In our osmometer a measuring head must come down exactly over a cold well. Heat sink and lift frame are held between two upright walls, and this is the wall on the user's left.

Datum: well axis and chassis floor; x rearward, y left, z up, in mm.

Sink and frame both end in flat faces at y 50.5, with M4 threads and 3 mm dowels (x, z):
- sink: threads 19, 56 and 19, 150; dowels 19, 66 and 19, 158
- frame: threads 85, 139 and 85, 167; dowels 77.5, 137.5 and 92.5, 168

M4 screws come up through the floor at x -33 and 90, y 62.5. A deck rests at z 178, with M3 screws from above at x -33 and 60, y 40.5.

Stay behind x -50 and inside y 73. The two walls share about 2 kg and a lift force of up to 37.5 N. Quantity: 800 a year.

Position matters here, not strength: 20 N of weight and 37.5 N of lift, shared by two walls, are little for a sheet 148 mm long. It is 2 mm 5052 aluminium, laser cut and bent.

The floor screws lie 12 mm outside the contact face and the deck screws 10 mm inside it. The section is therefore a Z, with a 20 mm flange outward at the foot and one inward at the top. Press-in nuts in both take screws from below and above.

Dowels set the places, and the 4.5 mm screw holes leave the M4 screws free to follow. Each upper dowel gets a round hole, reamed to 3.02 mm. Each lower one gets a slot 3.1 mm wide and 5 mm long that points at the upper. It stops the part from turning but accepts small errors in spacing, where two round holes could jam. The round holes are reamed in one jig, which sets lift to sink.

The part in CadQuery (millimetres):

```python
"""Left cheek. Here z counts from the bench, 34 below the chassis floor; x and y are the brief's."""

from math import atan2, degrees
import cadquery as cq

CLEAR = {3: 3.4, 4: 4.5, 5: 5.5}
CLINCH = {3: 4.2, 4: 5.4}

SHEET, BEND_R, FLANGE, FLANGE_HOLE = 2, 2, 20, 12
BEND = SHEET + BEND_R
FOOT_H = 32
FLOOR = FOOT_H + SHEET
DECK_Z = 212
BLOCK_T = 20
PELTIER_T = 4
FINS = 26
FIN_T = 1
FIN_PITCH = 4
SINK_BASE = 10
SINK_Z = 78
SINK_X, STAGE_HALF = BLOCK_T / 2 + PELTIER_T, ((FINS - 1) * FIN_PITCH + FIN_T) / 2
SINK_SCREWS = (12, 106)
SINK_PINS = (22, 114)
DOWEL_D = 3
DOWEL_FIT = 0.02
DOWEL_SLOT = 3.1
CHEEK_ENDS = (-45, 103)
CHEEK_SCREWS = [(x, STAGE_HALF + SHEET - FLANGE_HOLE) for x in (-33, 60)]
CHEEK_FEET = [(x, STAGE_HALF + FLANGE_HOLE) for x in (-33, 90)]
COLUMN_X = 85
FRAME_Z = 167
FRAME_SCREWS = (6, 34)
FRAME_PINS = [(-7.5, 4.5), (7.5, 35)]

STAGE_SCREWS = [(SINK_X + SINK_BASE / 2, SINK_Z + z) for z in SINK_SCREWS] + [(COLUMN_X, FRAME_Z + z) for z in FRAME_SCREWS]
STAGE_PINS = [(SINK_X + SINK_BASE / 2, SINK_Z + z) for z in SINK_PINS] + [(COLUMN_X + x, FRAME_Z + z) for x, z in FRAME_PINS]

web = (STAGE_HALF, STAGE_HALF + SHEET)

# web with the foot flange bent outward and the deck flange bent inward
cheek = (
    cq.Workplane("YZ", origin=(CHEEK_ENDS[0], 0, 0))
    .moveTo(web[0], FLOOR + BEND)
    .lineTo(web[0], DECK_Z - BEND)
    .tangentArcPoint((web[1] - BEND, DECK_Z - SHEET), relative=False)
    .lineTo(web[1] - FLANGE, DECK_Z - SHEET)
    .lineTo(web[1] - FLANGE, DECK_Z)
    .lineTo(web[1] - BEND, DECK_Z)
    .tangentArcPoint((web[1], DECK_Z - BEND), relative=False)
    .lineTo(web[1], FLOOR + BEND)
    .tangentArcPoint((web[0] + BEND, FLOOR + SHEET), relative=False)
    .lineTo(web[0] + FLANGE, FLOOR + SHEET)
    .lineTo(web[0] + FLANGE, FLOOR)
    .lineTo(web[0] + BEND, FLOOR)
    .tangentArcPoint((web[0], FLOOR + BEND), relative=False)
    .close()
    .extrude(CHEEK_ENDS[1] - CHEEK_ENDS[0])
)

# clinch nuts in the flanges
cheek = (
    cheek.copyWorkplane(cq.Workplane("XY", origin=(0, 0, FLOOR)))
    .pushPoints(CHEEK_FEET)
    .circle(CLINCH[4] / 2)
    .cutBlind(SHEET)
    .copyWorkplane(cq.Workplane("XY", origin=(0, 0, DECK_Z)))
    .pushPoints(CHEEK_SCREWS)
    .circle(CLINCH[3] / 2)
    .cutBlind(-SHEET)
)

# screws, and the upper dowels of heat sink and lift frame, which set the head over the well
cheek = (
    cheek.copyWorkplane(cq.Workplane("XZ", origin=(0, web[0], 0)))
    .pushPoints(STAGE_SCREWS)
    .circle(CLEAR[4] / 2)
    .cutBlind(-SHEET)
    .pushPoints(STAGE_PINS[1::2])
    .circle((DOWEL_D + DOWEL_FIT) / 2)
    .cutBlind(-SHEET)
)

# each lower dowel has a slot that points at the upper one
for low, high in zip(STAGE_PINS[::2], STAGE_PINS[1::2]):
    slot = (
        cq.Workplane("XZ", origin=(0, web[0], 0))
        .pushPoints([low])
        .slot2D(5, DOWEL_SLOT, degrees(atan2(high[1] - low[1], high[0] - low[0])))
        .extrude(-SHEET)
    )
    cheek = cheek.cut(slot)

result = cheek
```
